- Holds down one side of a drone's plastic nose cover, which comes off for service.
- Datum: an M4 thread in a flat aluminium deck, z up from the deck.
- The cover has a lug 16 mm wide in y, centred on y = 0, exposed from x = −32 to −18. Its top must be held at z = 4.4, where a 2 mm foam gasket under the cover's rim is squeezed to 1.4 mm.
- The cover's side wall rises at x = −32. A second wall of the cover stands 15 mm from the datum along y, on one side for the right-hand clamp and on the other for the left. Both lean away by 2°.
- At the left-hand clamp a bracket lies on the deck, 17 mm off on the opposite side.
- Load: some tens of newtons from gasket, rotor wash and landings.
- Sun, rain, chemicals, daily washing.
- 8,000 a year.

One screw has to press on a lug beside it without over-squeezing soft foam. I make the clamp a hood that stands on the deck all round, with a notch 4.4 mm high in the wall over the lug. When the hood's rim meets the deck, the lug is at its right height, however hard the screw is driven.

The hood is 58 × 28 mm at its foot, so its wall lands at x = −29, on the lug and 3 mm clear of the cover's wall. It is symmetrical in y, so one moulding serves both sides. The notch is 17 mm wide for the 16 mm lug.

PA6-GF30 keeps its shape under a clamped screw better than an unfilled plastic. The walls are 2.4 mm and draw in by 1.5 mm over the 32 mm height, so the part leaves the mould. A hollow post in the middle takes the screw's head down to a 3 mm floor, which leaves 7 mm of an M4 × 10 for the thread. The mould's core forms the notch, so no slide is needed.

In a closed post, about 2 ml of rain, wash water or chemical would stay on the screw's head. The post therefore has a slot through its wall at the foot, on the notch's side, 3 mm wide and 6 mm high. It starts 4 mm from the screw's axis, so the 7.6 mm head keeps its whole seat. The core forms this too, and the water runs out under the lug.

The model, in CadQuery:

```python
"""Cover clamp. A hood that is screwed to the deck; its inner wall presses on a lug of the nose cover."""

from math import radians, tan
import cadquery as cq


def slope(angle):
    return tan(radians(angle))


def oblong(width, height, radius):
    return cq.Sketch().rect(width, height).vertices().fillet(radius)


def tub(width, height, radius, end, inset):
    """A rounded rectangle that is drawn in by inset on every side between the base and the end height."""
    top = oblong(width - 2 * inset, height - 2 * inset, radius - inset)
    return (
        cq.Workplane("XY")
        .placeSketch(oblong(width, height, radius), top.moved(cq.Location(cq.Vector(0, 0, end))))
        .loft(ruled=True)
    )


def post(top, d, length, draft):
    """A round post that hangs from the top height and narrows toward its lower end by the draft."""
    return cq.Workplane(
        obj=cq.Solid.makeCone(
            d / 2, d / 2 - length * slope(draft), length, cq.Vector(0, 0, top), cq.Vector(0, 0, -1)
        )
    )


GASKET_SHUT = 1.4
NOSE_WALL = 2.4
NOSE_RIM = GASKET_SHUT
CLAMP_W, CLAMP_D, CLAMP_H = 58, 28, 32

wall = NOSE_WALL
notch = cq.Workplane("XY", origin=(-CLAMP_W, 0, 0)).box(
    CLAMP_W - 15, 17, NOSE_RIM + 3, centered=(False, True, False)
)
# drains the screw's well toward the notch
drain = cq.Workplane("XY", origin=(-8, 0, 0)).box(4, 3, 6, centered=(False, True, False))

clamp = (
    tub(CLAMP_W, CLAMP_D, 9, CLAMP_H, 1.5)
    .faces(">Z")
    .edges()
    .fillet(4)
    .cut(tub(CLAMP_W - 2 * wall, CLAMP_D - 2 * wall, 9 - wall, CLAMP_H - wall, 1.5))
    .union(post(CLAMP_H - 1, 14.5, CLAMP_H - 1, 1))
    .cut(post(CLAMP_H, 10, CLAMP_H - 3, 1))
    .cut(cq.Workplane("XY").circle(4.5 / 2).extrude(3))
    .cut(notch)
    .cut(drain)
)

result = clamp
```
